This cover encloses a bench instrument whose contents reach z 171, and gives the user a keypad and a loading shelf (x from the left, y from the front, z from the bench). It sits with its edge at z 62, 0.8 mm above the rim of a base 580 × 381 mm overall, over a lip that rises to z 64 with its outer face 1.95 mm inside the outline, and takes M4 screws from below at (22, 66, 168), (22, 310, 164), (445, 18, 63), (565, 18, 63) and (567, 340, 63). A keypad panel 294 × 107 × 3.2 mm with M3 studs at ±139 and ±32 mm, and with a display and a key board on its back from −84.5 to 122 mm across and −46.5 to 37.5 mm up the slope from its middle, faces the seated user; a flap at x 426, y 48 to 204, z 67 to 127, falls outward about an axis at x 419.5, z 73, to let a drawer out at z 89; below the flap the base has a drained sump, x 416 to 450 and y 41 to 211; rear connectors fill x 348 to 515 up to z 124. Samples spill on it, it is wiped with 70% ethanol, and 800 are made a year.

The cover joins a sloping console, a low shelf and a rear block, so I mould it in flame-retardant ABS with a 3.5 mm wall. The doorway and the rear opening both run down to the joint. The mould's core can then shut them off, with no side slides.

The console slopes at 22.5°. Its pocket is 3.4 mm deep, so the 3.2 mm panel lies just below the surface; the pocket's walls stand along the mould's pull and not square to the slope. Four slots pass the panel's studs, and an opening 260 × 85 mm in plan passes its display and key board.

In the shelf at z 79 lies a recess whose floor falls from z 77.5 at its outer end to z 66 at the doorway, about 5°. It makes room for the fallen flap and leads spills toward the doorway, where they drop into the base's sump. Five drafted bosses have 5 mm holes for heat-set M4 inserts, because screws cut straight into ABS would wear with repeated servicing. A step 1.75 mm in from the outside, 2 mm high, fits over the base's lip with 0.2 mm to spare.

The part in FreeCAD (millimetres):

```python
"""Cover."""

import FreeCAD as App
import Part
from FreeCAD import Vector
from math import cos, radians, tan

WIDTH, DEPTH = 580, 381
WALL = 3.5
SEAM_Z = 62
SHELF_Z = 79
REAR_Z = 172
TOP_Z = 181
SIDE_DRAFT, FRONT_DRAFT, PLINTH_DRAFT, REAR_DRAFT = 5, 2, 3, 1
MAIN_X, MAIN_Y = (0, 432.5), (8, 341)
REAR_X = (26, 560.5)
REAR_Y = 223.5
SHELF_X, SHELF_Y = 106, 357
BROW_Y, BROW_Z, SLOPE, PEAK_Y, VALLEY_Y = 11.5, 161.5, 22.5, 135, 142
RECESS_X, RECESS_Z = (431, 558), (66, 77.5)
DOORWAY_W, DOORWAY_Z = 158, 128
GROOVES, GROOVE_X, GROOVE_PITCH, GROOVE_W, GROOVE_Y = 50, 38.5, 10.4, 1.4, 343
LIP = 2
PORT_X, PORT_Z = (343, 537), 128  # opening for the rear connectors
COVER_BOSSES = [(22, 66, 168), (22, 310, 164), (445, 18, 63), (565, 18, 63), (567, 340, 63)]
KEYPAD = (294, 107)
KEYPAD_AT = (258, 64.5)
KEYPAD_DEEP = 3.4
PANEL_STUDS = [(KEYPAD_AT[0] + x, KEYPAD_AT[1] + y) for x in (-139, 139) for y in (-32, 32)]
MID_Y = 126  # middle of doorway and recess
YZ = App.Rotation(Vector(1, 1, 1), 120)
XZ = App.Rotation(Vector(1, 0, 0), 90)
CONSOLE = App.Placement(Vector(0, BROW_Y, BROW_Z), App.Rotation(Vector(1, 0, 0), SLOPE))


def outline(corners, inset=0):
    """A closed wire in XY through clockwise (u, v) or (u, v, radius) corners, moved inward by inset."""
    points = [Vector(c[0], c[1], 0) for c in corners]
    bends = []
    for i, corner in enumerate(corners):
        before = (points[i] - points[i - 1]).normalize()
        after = (points[(i + 1) % len(points)] - points[i]).normalize()
        inward = Vector(before.y + after.y, -before.x - after.x, 0)
        p = points[i] + inward * (inset / (1 + before.dot(after)))
        r = corner[2] if len(corner) == 3 else 0
        if r:
            r += inset if before.cross(after).z > 0 else -inset
            half = before.getAngle(after) / 2
            middle = p + (after - before).normalize() * (r / cos(half) - r)
            bends.append((p - before * (r * tan(half)), middle, p + after * (r * tan(half))))
        else:
            bends.append((p, None, p))
    edges = []
    for i, (start, middle, end) in enumerate(bends):
        if middle is not None:
            edges.append(Part.Arc(start, middle, end).toShape())
        edges.append(Part.makeLine(end, bends[(i + 1) % len(bends)][0]))
    return Part.Wire(edges)


def block(xs, ys, zs, r=0, taper=0):
    """A box from the first z to the second, with upright corners of radius r."""
    corners = [(xs[0], ys[0], r), (xs[0], ys[1], r), (xs[1], ys[1], r), (xs[1], ys[0], r)]
    bottom = outline(corners).translated(Vector(0, 0, zs[0]))
    top = outline(corners, (zs[1] - zs[0]) * tan(radians(taper))).translated(Vector(0, 0, zs[1]))
    return Part.makeLoft([bottom, top], True, True)


def span(size, middle=0):
    return middle - size / 2, middle + size / 2


def prism(corners, turn, zs, inset=0):
    """An outline of (u, v) or (u, v, radius) corners, drawn along the turned plane's normal."""
    face = Part.Face(outline(corners, inset)).translated(Vector(0, 0, zs[0]))
    solid = face.extrude(Vector(0, 0, zs[1] - zs[0]))
    return solid.transformed(App.Placement(Vector(0, 0, 0), turn).toMatrix())


def above(shape, place):
    """What lies above the XY plane of a placement."""
    half = Part.makeBox(2000, 2000, 1000, Vector(-1000, -1000, 0))
    return shape.common(half.transformed(place.toMatrix()))


def lean(z, draft):
    return abs(z - SEAM_Z) * tan(radians(draft))


def lump(side, xs, draft, edge, inset):
    """One drafted block of the housing: its side view from seam to seam, between two leaning ends."""
    past, far = SEAM_Z - 20, SEAM_Z + 160
    ends = [(a[0] - (b[0] - a[0]) * 20 / (b[1] - SEAM_Z), past) for a, b in (side[:2], side[:-3:-1])]
    out, into = lean(past, draft), lean(far, draft)
    body = prism([ends[0], *side[1:-1], ends[1]], YZ, (-20, WIDTH + 20), inset)
    body = body.common(prism([(xs[0] - out, past), (xs[0] + into, far), (xs[1] - into, far), (xs[1] + out, past)],
                             XZ, (20, -DEPTH - 20), inset)).Solids[0]
    faces = sorted(body.Faces, key=lambda f: f.CenterOfMass.x)
    rims = [e for f in (faces[0], faces[-1]) for e in f.Edges if abs(e.CenterOfMass.z - past) > inset + 1]
    return body.makeFillet(max(edge - inset, 1), rims)


def side_view(ys, z, drafts, radii):
    return [(ys[0], SEAM_Z), (ys[0] + lean(z, drafts[0]), z, radii[0]), (ys[1] - lean(z, drafts[1]), z, radii[1]), (ys[1], SEAM_Z)]


def keypad_pocket(grow, deep):
    """The room over the console's slope that the mould frees upward."""
    ys = [CONSOLE.multVec(Vector(0, s, z)).y for s, z in zip(span(KEYPAD[1] + 2 * grow, KEYPAD_AT[1]), (0, -KEYPAD_DEEP))]
    pocket = block(span(KEYPAD[0] + 2 * grow, KEYPAD_AT[0]), ys, (BROW_Z - 10, BROW_Z + 60), taper=-0.6)
    return above(pocket, CONSOLE * App.Placement(Vector(0, 0, -deep), App.Rotation()))


def cover_form(inset):
    peak = BROW_Z + (PEAK_Y - BROW_Y) * tan(radians(SLOPE))
    main = [(MAIN_Y[0], SEAM_Z), (BROW_Y, BROW_Z, 7), (PEAK_Y, peak, 6), (VALLEY_Y, TOP_Z, 2),
            (MAIN_Y[1] - lean(TOP_Z, REAR_DRAFT), TOP_Z, 5), (MAIN_Y[1], SEAM_Z)]
    fall = (RECESS_Z[1] - RECESS_Z[0]) / (RECESS_X[1] - RECESS_X[0])
    recess = block((RECESS_X[0] - inset, RECESS_X[1] + inset), span(DOORWAY_W + 2 * inset, MID_Y), (SEAM_Z - 1, SHELF_Z + 1), taper=-2)
    recess = above(recess, App.Placement(Vector(RECESS_X[0], 0, RECESS_Z[0] - inset),
                                         App.Rotation(Vector(0, 0, 1), Vector(-fall, 0, 1))))
    form = lump(main, MAIN_X, SIDE_DRAFT, 4, inset)
    for other in (
        lump(side_view((REAR_Y, DEPTH), REAR_Z, (FRONT_DRAFT, REAR_DRAFT), (12, 5)), REAR_X, PLINTH_DRAFT, 4, inset),
        lump(side_view((0, SHELF_Y), SHELF_Z, (FRONT_DRAFT, FRONT_DRAFT), (12, 5)), (SHELF_X + 30, WIDTH), PLINTH_DRAFT, 4, inset),
        lump(side_view((0, 40), SHELF_Z, (FRONT_DRAFT, FRONT_DRAFT), (12, 12)), (SHELF_X, SHELF_X + 60), SIDE_DRAFT, 10, inset),
    ):
        form = form.fuse(other).removeSplitter()
    form = form.cut(recess)
    return form.cut(keypad_pocket(0.1 + inset, KEYPAD_DEEP + inset))


def seam_outline(form):
    return Part.makePlane(WIDTH + 40, DEPTH + 40, Vector(-20, -20, SEAM_Z)).common(form)


def groove(start, length):
    """A V groove that runs back from a point on a wall."""
    r = GROOVE_W / 2
    corners = [start + Vector(x, 0, z) for x, z in ((0, r), (r, 0), (0, -r), (-r, 0), (0, r))]
    return Part.Face(Part.makePolygon(corners)).extrude(Vector(0, length, 0))


inside = cover_form(WALL)
room = inside
for x, y, z in COVER_BOSSES:
    room = room.cut(Part.makeCone(9 / 2, 9 / 2 + 25 * tan(radians(1)), 25, Vector(x, y, z)))

cover = cover_form(0).cut(room)
cover = above(cover, App.Placement(Vector(0, 0, SEAM_Z), App.Rotation()))
cover = cover.cut(block((RECESS_X[0] - 12, RECESS_X[0] + 0.5), span(DOORWAY_W + 1, MID_Y), (SEAM_Z, DOORWAY_Z), taper=0.6))
cover = cover.cut(block(PORT_X, span(20, DEPTH), (SEAM_Z, PORT_Z), taper=1))
lip = seam_outline(cover_form(WALL / 2)).cut(seam_outline(inside))
cover = cover.cut(lip.extrude(Vector(0, 0, LIP)))
for x, y, z in COVER_BOSSES:
    cover = cover.cut(Part.makeCylinder(5 / 2, 12, Vector(x, y, z)))
cover = cover.cut(block(span(KEYPAD[0] - 34, KEYPAD_AT[0]), (28, 113), (BROW_Z - 5, BROW_Z + 50), 3, -1))
for x, y in PANEL_STUDS:
    seat = CONSOLE.multVec(Vector(x, y, -KEYPAD_DEEP - WALL / 2))
    cover = cover.cut(block(span(3.4, x), span(5.4, seat.y), span(9, seat.z), 1.5, -1))
cover = cover.cut([groove(Vector(GROOVE_X + k * GROOVE_PITCH, GROOVE_Y, REAR_Z), 40) for k in range(GROOVES)])

result = cover.removeSplitter()
Part.show(result)
```
